A drone's pod is two thin shells that meet edge to edge along the belly. This piece joins them from inside and holds the camera's window.

Datum: x = 0 at the seam, y aft from the wing's leading edge, z up from the ground.

- The shells' inner face lies at z 222.5 to 224 on the centre line and curves up to both sides; use the shared pod surface.
- In front is a leg beam, rear face y −143. Behind is a frame, front face y 94. Between them a second frame, y −4 to 0, stands across the belly; its notch over the seam is 24.6 wide and reaches up to z 224.7.
- The window is a glass disc, 55 across and 1.5 thick, centred at y 48 over a 50 mm port in the shells.
- The lens above it ends at z 234 and is drawn forward to y −100 when removed. Nothing may rise above z 233 there.
- Adhesive squeezed out of the seam leaves a bead along x = 0.

Air pressure is up to 0.6 kPa. Make 40 a year.

The piece must fit a doubly curved belly closely, and also give a flat disc a level seat. Powder printing in PA12 makes both in one piece without a tool.

The strap is 24 mm wide and 1.2 thick. It lies 0.19 mm off the shells for paste, and runs between beam and frame with 0.1 mm free at each end. It passes through the second frame's notch with 0.3 mm free at each side and at least 0.3 mm above. A groove 8 mm wide and 0.3 deep clears the bead, so the strap can seat on both shells.

Round the port it widens to a 61 mm disc, solid down to the belly. A recess of 55.3 mm takes the glass with its underside at z 226.5, over a 50 mm bore. The glass rests on a ledge about 2.5 mm wide. Its top is at z 228, 6 mm under the lens and below the lens's way out.

CAD program (CadQuery, mm):

```python
"""Keel strap."""

import math
import cadquery as cq

GLUE = 0.19
PLAY = 0.3
POD = [(-395, 1.5, 283.5, 286.5, 285, 2, 2), (-385, 13, 276, 295, 285, 2.3, 2.1), (-365, 30.5, 263, 311, 286, 2.9, 2.3), (-345, 44.5, 252, 325, 288, 3.4, 2.5),
       (-324, 55.5, 243, 337, 290, 3.8, 2.7), (-303, 62.5, 236, 346, 292, 4, 2.9), (-260, 70, 228, 360, 296, 3.8, 3.1), (-190, 73, 222, 373, 299, 3.5, 3.2),
       (-100, 75, 221, 382, 301, 3.4, 3.2), (-10, 75.5, 221, 388, 303, 3.4, 3.2), (50, 71, 221, 399, 306, 3.6, 3.2), (110, 65, 223, 403, 312, 3.7, 3.2),
       (160, 56, 238, 403, 323, 3.7, 3.1), (222, 45, 283, 398, 344, 3.6, 2.8), (262, 36, 314, 385, 356, 3, 2.3), (285, 31.5, 327, 375, 358, 2.5, 2.1), (310, 28, 335, 368, 359, 2.3, 2)]
POD_RINGS, POD_DRAFT = 64, 2
POD_WALL = 1.5
LINER = 1.2
SEAM_W = 24
FRAMES = dict(nose=-300, hatch=-4, main=94, leg=160, rear=230)  # front faces
FLOOR_Z = 246
LENS_Y = 48
PORT_D = 50
WINDOW = (55, 1.5)
WINDOW_Z = 226.5
LEG_W = 32
FRONT_LEG_Y = -159


def sin(a):
    return math.sin(math.radians(a))


def cos(a):
    return math.cos(math.radians(a))


def tan(a):
    return math.tan(math.radians(a))


def block(x0, x1, y0, y1, z0, z1):
    return cq.Workplane("XY", origin=(x0, y0, z0)).box(x1 - x0, y1 - y0, z1 - z0, centered=False)


def pod_row(y):
    """The row at y, on curves that pass through the given rows and never overshoot them."""
    k = min(max(sum(row[0] <= y for row in POD) - 1, 0), len(POD) - 2)
    rate = lambda j, i: (POD[j + 1][i] - POD[j][i]) / (POD[j + 1][0] - POD[j][0])

    def slope(j, i):
        p, q = rate(max(j - 1, 0), i), rate(min(j, len(POD) - 2), i)
        return 2 * p * q / (p + q) if p * q > 0 else 0

    step = POD[k + 1][0] - POD[k][0]
    t = (y - POD[k][0]) / step
    return [(1 + 2 * t) * (1 - t) ** 2 * POD[k][i] + t * (1 - t) ** 2 * step * slope(k, i) + t * t * (3 - 2 * t) * POD[k + 1][i] + t * t * (t - 1) * step * slope(k + 1, i) for i in range(1, 7)]


def pod_point(y, angle):
    half, keel, crown, widest, above, below = pod_row(y)
    high, power = (crown - widest, above) if sin(angle) > 0 else (widest - keel, below)
    reach = (abs(cos(angle)) ** power + abs(sin(angle)) ** power) ** (-1 / power)
    x = half * reach * cos(angle)
    return cq.Vector(x, y, widest + (high - abs(x) * tan(POD_DRAFT)) * reach * sin(angle))


def pod_ring(y, inset):
    """Points round the pod at y, from the keel, inset square to the skin."""
    points = []
    for angle in range(-90, 270, 10):
        here, round_it = pod_point(y, angle), pod_point(y, angle + 0.5) - pod_point(y, angle - 0.5)
        out = cq.Vector(round_it.z, 0, -round_it.x).normalized()
        flare = (pod_point(y + 2, angle) - pod_point(y - 2, angle)).dot(out) / 4
        points.append(here - out * (inset * math.hypot(1, flare)))
    return points


def ring_wire(points):
    across = cq.Vector((points[1] - points[-1]).x / 2, 0, 0)
    edge = cq.Edge.makeSpline(points + points[:1], tangents=[across, across], parameters=list(range(len(points) + 1)), scale=False)
    return cq.Wire.assembleEdges([edge])


def pod_stations():
    """Places at even steps along the skin, so that the loft runs fair."""
    ys, angles = range(POD[0][0], POD[-1][0] + 1, 3), range(-75, 90, 30)
    run = [0]
    for a, b in zip(ys, ys[1:]):
        run.append(run[-1] + sum((pod_point(b, angle) - pod_point(a, angle)).Length for angle in angles))
    stations = []
    for k in range(POD_RINGS):
        s = run[-1] * k / POD_RINGS
        i = sum(r <= s for r in run) - 1
        stations.append(ys[i] + 3 * (s - run[i]) / (run[i + 1] - run[i]))
    return stations + [ys[-1]]


def pod_body(inset):
    """The pod, inset deeper than the wall; it begins behind the point of the nose."""
    return cq.Workplane(obj=cq.Solid.makeLoft([ring_wire(pod_ring(y, inset)) for y in pod_stations()[3:]]))


LINED = POD_WALL + GLUE


def seam_strap(reach, solid):
    """Laps the seam of the pod's halves from inside, and lines their edges up"""
    return pod_body(LINED).intersect(reach).cut(pod_body(LINED + LINER).cut(solid))


seat = cq.Workplane("XY", origin=(0, LENS_Y, WINDOW_Z + WINDOW[1])).circle((WINDOW[0] + 6) / 2).extrude(-20)
strip = block(-SEAM_W / 2, SEAM_W / 2, FRONT_LEG_Y + LEG_W / 2 + 0.1, FRAMES["main"] - 0.1, 200, FLOOR_Z)
bead = block(-SEAM_W / 6, SEAM_W / 6, FRONT_LEG_Y, FRAMES["main"], 200, FLOOR_Z).cut(pod_body(LINED + 0.3))
window = cq.Workplane("XY", origin=(0, LENS_Y, WINDOW_Z)).circle((WINDOW[0] + PLAY) / 2).extrude(5)
port = cq.Workplane("XY", origin=(0, LENS_Y, WINDOW_Z)).circle(PORT_D / 2).extrude(-20)

result = (
    seam_strap(strip.union(seat), seat)
    .cut(bead)  # room for the seam's bead
    .cut(window)
    .cut(port)
)
```
